Two of these bridges lie back to back in the sliding carrier of a 63 A switch, and each closes one circuit by landing on a pair of fixed contacts 21 mm apart. Measured from the plane midway between the bridges, each rests on a carrier seat at 5.75 mm, while the face that holds its two contact rivets (1.9 mm shanks) must lie at 3.75 mm. One spring between them, 5.6 mm outside and 4.1 mm inside, needs 8.5 mm of length at rest and presses with 10 to 17 N. The carrier's side walls stand 5.4 to 6.6 mm from the middle of the span, with windows 7.4 mm wide that reach 4.8 mm to either side of the plane midway between the bridges; a 4.4 mm guide slot runs beside one edge of the bridge, its floor 4.9 mm from the bridge's centre line. Yearly need: 200,000, at low cost.

The spring needs 8.5 mm, yet the contact faces are only 7.5 mm apart over both bridges. Flat 1.5 mm strips would leave it 4.5 mm. I therefore raise the middle of each strip by 2 mm into a hump, which rests on the seat and gives the spring its length.

It is stamped from brass strip, cheaper than copper, 1.5 x 7 mm in section. That carries 6 A/mm² at 63 A and makes about 0.5 W, the price of the cheaper metal. The bends have a 1.2 mm inside radius.

A 3 mm peg, half-sheared 0.6 mm out of the hump, keeps the spring in the middle without another piece. A 4 mm lug on one edge runs in the guide slot with 0.2 mm each side. The strip is 26 mm long, so 1.5 mm of metal lies beyond each 2 mm rivet hole, and its corners are rounded to 3 mm.

The part in OpenSCAD (millimetres):

```openscad
// Contact bridge. y = 0 is the middle of the strip's thickness at its ends,
// 3 mm from the plane midway between the bridges; +y points to the carrier seat.

$fn = 96;

CONTACT_X = 10.5;
TIP_HOLE = 2;
BRIDGE_T = 1.5;
BRIDGE_W = 7;
BRIDGE_L = 26;
BRIDGE_R = 1.2;
BRIDGE_END_R = 3;
HUMP_HALF = 3.8;
HUMP_H = 2;
HUMP_ANGLE = 41;
PEG_D = 3;
PEG_H = 0.6;
LUG_W = 4;
LUG_H = 1.2;

RAMP = HUMP_HALF + HUMP_H / tan(HUMP_ANGLE);
BEND_R = BRIDGE_R + BRIDGE_T / 2;  // at the centre line
BEND_RUN = BEND_R * tan(HUMP_ANGLE / 2);  // from corner to tangent point
BEND_STEPS = 24;
eps = 0.01;

function arc(centre, r, from, to) =
    [for (i = [0 : BEND_STEPS])
        let (a = from + (to - from) * i / BEND_STEPS)
        centre + r * [cos(a), sin(a)]];

function reversed(points) = [for (i = [len(points) - 1 : -1 : 0]) points[i]];

// The right half of the bent line, d above the centre line, run past the end
function half_line(d) = concat(
    arc([HUMP_HALF - BEND_RUN, HUMP_H - BEND_R], BEND_R + d, 90, 90 - HUMP_ANGLE),
    arc([RAMP + BEND_RUN, BEND_R], BEND_R - d, 270 - HUMP_ANGLE, 270),
    [[BRIDGE_L / 2 + 1, d]]
);

function full_line(d) =
    let (half = half_line(d))
    concat([for (p = reversed(half)) [-p[0], p[1]]], half);

// A strip bent along a centre line in XY, its width about z = 0
module formed(thick, width) {
    linear_extrude(width, center = true)
        polygon(concat(full_line(thick / 2), reversed(full_line(-thick / 2))));
}

// Outline of the bridge in XZ, with rounded ends
module blank() {
    rotate([90, 0, 0])
        linear_extrude(4 * (HUMP_H + BRIDGE_T), center = true)
            offset(r = BRIDGE_END_R)
                square([BRIDGE_L - 2 * BRIDGE_END_R, BRIDGE_W - 2 * BRIDGE_END_R], center = true);
}

// Peg going down from y
module peg(y) {
    translate([0, y + eps, 0])
        rotate([90, 0, 0])
            cylinder(d = PEG_D, h = PEG_H + eps);
}

module bridge() {
    difference() {
        union() {
            intersection() {
                formed(BRIDGE_T, BRIDGE_W + 2);
                blank();
            }
            translate([-LUG_W / 2, HUMP_H - BRIDGE_T / 2, -BRIDGE_W / 2 - LUG_H])
                cube([LUG_W, BRIDGE_T, LUG_H + eps]);
            peg(HUMP_H - BRIDGE_T / 2);
        }
        peg(HUMP_H + BRIDGE_T / 2);  // half-sheared peg
        for (x = [-CONTACT_X, CONTACT_X])
            translate([x, 0, 0])
                rotate([90, 0, 0])
                    cylinder(d = TIP_HOLE, h = BRIDGE_T + 2 * eps, center = true);
    }
}

bridge();
```
